The palm's skeleton carries four fingers and a thumb. X runs thumbwards, Y palmwards from the knuckle plane, Z up from the forearm.

- Knuckle pivots, X/Z: -27.6/67.5, -12.4/73, 2.8/76, 18.4/70, leaning -1, -0.5, 0 and 5.5° thumbwards. Brackets seat at Y 6.4 with M2 screws 8.4 and 13.4 below each pivot; their 4.4 wide upper edges flare palmwards.
- Finger heels stop at Y 6.4, 3.5 to 5.8 below the pivot, 4.75 to 5.95 either side.
- Strip guide: M2 at X -19.6 and 8.7, Z 56.
- Wrist tabs: at Y 8.4, M2 at X -18.25 and 15.25, Z 46.9 and 51.1.
- Back plate's side tabs, M2: (-35.5, 13.1, 48.5 and 53.5), facing 9° backwards; (34.7, 14.2, 51.4) and (33.3, 13.1, 47), facing (0.92, -0.32, -0.21). The thumb hangs there; its strip passes below, pulling down 95 N.
- Servo case: top at Z 39, out to X 18.7.

The palm takes 30 N. 600 a year.

Eighteen M2 screws end in this part, and threads in the sheet save as many nuts. That settles the thickness: 2 mm of 5052 gives each five turns. It is laser-cut, bent three times and then drilled and tapped in a jig, so the threads don't depend on the bends.

The body is an arch with four tongues, each turned to its finger's lean. A tongue ends in two prongs. The flared edge of the knuckle bracket lies between them, and the finger's heels stop on their faces.

The two side flanges are bent to the angles of the back plate's tabs. The right one carries the thumb, whose strip pulls down far outboard of the wrist screws and would twist the frame. So the right foot is bent into a saddle with a 5 mm flat that lies on the servo's case and takes that pull directly. The right flange's root starts at Z 47.5, which leaves the strip its way underneath.

The part in CadQuery (millimetres):

```python
"""Palm frame. An arch that carries the knuckle brackets on four tongues, and the back plate and the thumb on its flanges.
Its right foot is bent into a saddle, which lies on the servo's case and takes the pull of the thumb's strip off the wrist bracket.
The first link's heels stop on a tongue's two prongs."""

import math

import cadquery as cq

COVER, THIN, THICK, TAPPED = 1, 1.2, 1.5, 2  # the first is the back plate's, and the last is for plates with M2 threads
CORNER = 0.8
CHEEK_FRONT = 3
WEB_IN = CHEEK_FRONT + THIN
WEB_OUT = WEB_IN + THIN
DEEP_FRONT = 4  # the knuckle bracket is deeper, so that the strip's lever is longest at the knuckle
DEEP_IN = DEEP_FRONT + THIN
DEEP_OUT = DEEP_IN + THIN
KNUCKLE_WEB = (-15.5, -6.3)
KNUCKLE_SCREWS = (-8.4, -13.4)
FINGERS = {"little": (-27.6, 67.5, -1), "ring": (-12.4, 73, -0.5), "middle": (2.8, 76, 0), "index": (18.4, 70, 5.5)}
THUMB_ROOT = (39, 21.1, 75.3)  # the thumb's root pivot
THUMB_TILT, THUMB_LEAN, THUMB_TURN = 15, 17, 15
LEG_SCREWS = [(0.4, -25), (0.4, -29.8)]
FRONT = -6
BACK_LEFT, LEFT_FLARE = -33.8, 9
LEFT_SCREWS = [(17.2, 48.5), (17.2, 53.5)]  # along the tab, and height
PALM_BACK = DEEP_OUT + TAPPED
PALM_BOTTOM, PALM_SHOULDER, PALM_EDGE, PALM_CROWN = 43, 54.5, 21.5, 9.3  # the crown lies so far below the knuckles
PALM_LEFT, PALM_RIGHT = (45.5, 56.5), (47.5, PALM_SHOULDER)  # the thumb's strip passes under the right flange
SADDLE, SADDLE_LENGTH = (12.5, 18.5), 5  # its edges, and its flat on the servo's case
PALM_ARCH = [(-15.5, PALM_BOTTOM), (-15.5, 54.5), (-7, 60), (4.5, 60), (5, 54), (SADDLE[0], 51)]
PALM_KNEE = (21, PALM_RIGHT[0])
PALM_POCKET_AT, PALM_POCKET = (-24.5, 49), 7
TONGUE = [(3, -12.5), (3, -10), (6.2, -6.5), (6.2, -3.5), (3.9, -3.5), (3.9, KNUCKLE_WEB[1])]  # half of it; the flares lie between its prongs
LEFT_FLANGE, RIGHT_FLANGE, RIGHT_FLANGE_DROP = (5.8, 5.8), (5.9, 9), (3.2, -1.6)
GUIDE_SCREWS = [(-19.6, 56), (8.7, 56)]
BAR_WIDTH = 58.5
AXIS_Z = 29
SERVO_WIDTH = 20
SPLINE_TOP = 16.5
SPLINE_LENGTH = 3.5
HORN_HEIGHT = 5
ARM_IN = BAR_WIDTH / 2 - THICK
LUG_SEAT = ARM_IN - HORN_HEIGHT + SPLINE_LENGTH - SPLINE_TOP
IDLER_WALL = -25.25
WRIST_SCREW_OUT, WRIST_SCREW_HEIGHTS = 4, (46.9, 51.1)


def pos(x, y, z):
    return cq.Location((x, y, z))


def turn(axis, angle):
    return cq.Location((0, 0, 0), axis, angle)


X, Y, Z = (1, 0, 0), (0, 1, 0), (0, 0, 1)
KNUCKLES = {name: pos(x, 0, z) * turn(Y, lean) for name, (x, z, lean) in FINGERS.items()}
THUMB_BASE = pos(*THUMB_ROOT) * turn(X, -THUMB_TILT) * turn(Y, THUMB_LEAN) * turn(Z, 90 - THUMB_TURN)
TO_BACK = turn(X, 90)
TO_PALM = turn(X, -90)
TO_LEFT = turn(Y, -90)
GUIDE_SEATS = [pos(x, DEEP_OUT, z) * TO_BACK for x, z in GUIDE_SCREWS]
LEG_HOLES = [pos(x, -WEB_OUT, z) * TO_BACK for x, z in LEG_SCREWS]
LEG_SEATS = [THUMB_BASE * hole for hole in LEG_HOLES]
LEFT_ROOT = pos(BACK_LEFT, FRONT + 2 * COVER, 0) * turn(Z, LEFT_FLARE)
LEFT_SEATS = [LEFT_ROOT * pos(0, *spot) * TO_LEFT for spot in LEFT_SCREWS]
TAB_SEATS = LEFT_SEATS + [seat * pos(0, 0, -THIN) for seat in LEG_SEATS]
WRIST_TAB_ROOTS = (IDLER_WALL + 2 * THICK, LUG_SEAT + THICK)
WRIST_SEATS = [pos(root + WRIST_SCREW_OUT, PALM_BACK + THICK, z) * TO_PALM for root in WRIST_TAB_ROOTS for z in WRIST_SCREW_HEIGHTS]
KNUCKLE_SEATS = [place * pos(0, DEEP_OUT, z) * TO_BACK for place in KNUCKLES.values() for z in KNUCKLE_SCREWS]
FRAME_THREADS = [*KNUCKLE_SEATS, *GUIDE_SEATS, *[seat * pos(0, 0, -THICK) for seat in WRIST_SEATS], *[seat * pos(0, 0, -COVER) for seat in TAB_SEATS]]

face = cq.Plane.named("XZ", (0, DEEP_OUT, 0))  # the front of the plate


def sheet(*runs, radius=CORNER):
    """A flat piece of the plate. Its free edges are runs of points with rounded corners; bends lie between the runs."""
    middle = cq.Vector(0, 0, -TAPPED / 2)
    corners = [face.toWorldCoords(cq.Vector(point) + middle) for run in runs for point in run[1:-1]]
    return (
        cq.Workplane(face)
        .polyline([cq.Vector(point) for run in runs for point in run])
        .close()
        .extrude(-TAPPED)
        .edges()
        .filter(lambda edge: min((edge.Center() - corner).Length for corner in corners) < 1e-3)
        .fillet(radius)
    )


def flange_root(side, heights):
    """x and z of the ends of the bend that leads from the plate into the plane side."""
    normal, radius = side.zDir, 2 * TAPPED
    ends = [cq.Vector(-(radius + normal.dot(cq.Vector(0, DEEP_OUT + radius, z) - side.origin)) / normal.x, z) for z in heights]
    return ends if normal.x > 0 else ends[::-1]


def flange(start, end, angle, lengths, drops=(0, 0), radius=2):
    """A bend on the edge start-end of the plate, which lies left of it, and the bend's flange, whose lower and upper edges have
    the lengths and fall by the drops."""
    out = (end - start).cross(cq.Vector(0, 0, 1)).normalized()
    edges = list(zip(lengths, drops))[::1 if start.y < end.y else -1]
    corners = [point + out * length - cq.Vector(0, drop) for point, (length, drop) in zip((start, end), edges)]
    first, last = face.toWorldCoords(start), face.toWorldCoords(end)
    along, inward = last - first, face.zDir * -TAPPED
    bend = (
        cq.Workplane(cq.Plane(origin=first, xDir=along, normal=along.cross(inward)))
        .rect(along.Length, TAPPED, centered=False)
        .revolve(angle, (0, 2 * TAPPED, 0), (1, 2 * TAPPED, 0))
    )
    flat = sheet([start, *corners, end], radius=radius)
    return bend.union(flat.rotate(first + inward * 2, last + inward * 2, angle))


# insides of the back plate's tabs
left_side, right_side = [cq.Plane(seat * pos(0, 0, -COVER)) for seat in (TAB_SEATS[0], TAB_SEATS[2])]
left, right = flange_root(left_side, PALM_LEFT), flange_root(right_side, PALM_RIGHT)
left_angle, right_angle = [math.degrees(side.zDir.getAngle(face.zDir)) for side in (left_side, right_side)]
crown = [(x, z - PALM_CROWN) for x, z, _ in reversed(list(FINGERS.values()))]
foot = [cq.Vector(x, AXIS_Z + SERVO_WIDTH / 2 + 2 * TAPPED) for x in SADDLE]

plate = sheet(
    [right[1], (PALM_EDGE, PALM_SHOULDER), (PALM_EDGE, crown[0][1]), *crown[1:], left[0]],
    [left[1], (-22, PALM_BOTTOM), *PALM_ARCH, foot[0]],
    [foot[1], PALM_KNEE, right[0]],
    radius=1.5,
)
tongue = sheet([*TONGUE, *[(-x, z) for x, z in reversed(TONGUE)]], radius=0.5).val()
for place in KNUCKLES.values():
    plate = plate.union(cq.Workplane(obj=tongue.moved(place)))

# the two offsets round the inside corners, where the tongues run into the plate
frame = (
    plate.faces("<Y")
    .wires()
    .toPending()
    .offset2D(CORNER, "intersection")
    .offset2D(-CORNER, "arc")
    .pushPoints([PALM_POCKET_AT])
    .circle(PALM_POCKET / 2)
    .extrude(-TAPPED, combine=False)
)
frame = (
    frame.union(flange(*left, left_angle, LEFT_FLANGE))
    .union(flange(*right, right_angle, RIGHT_FLANGE, RIGHT_FLANGE_DROP))
    .union(flange(*foot, 90, (SADDLE_LENGTH, SADDLE_LENGTH), radius=1.5))
)

thread = cq.Workplane("XY").circle(2 / 2).extrude(-(TAPPED + 1)).val()  # tapped M2
for seat in FRAME_THREADS:
    frame = frame.cut(cq.Workplane(obj=thread.moved(seat)))

result = frame
```
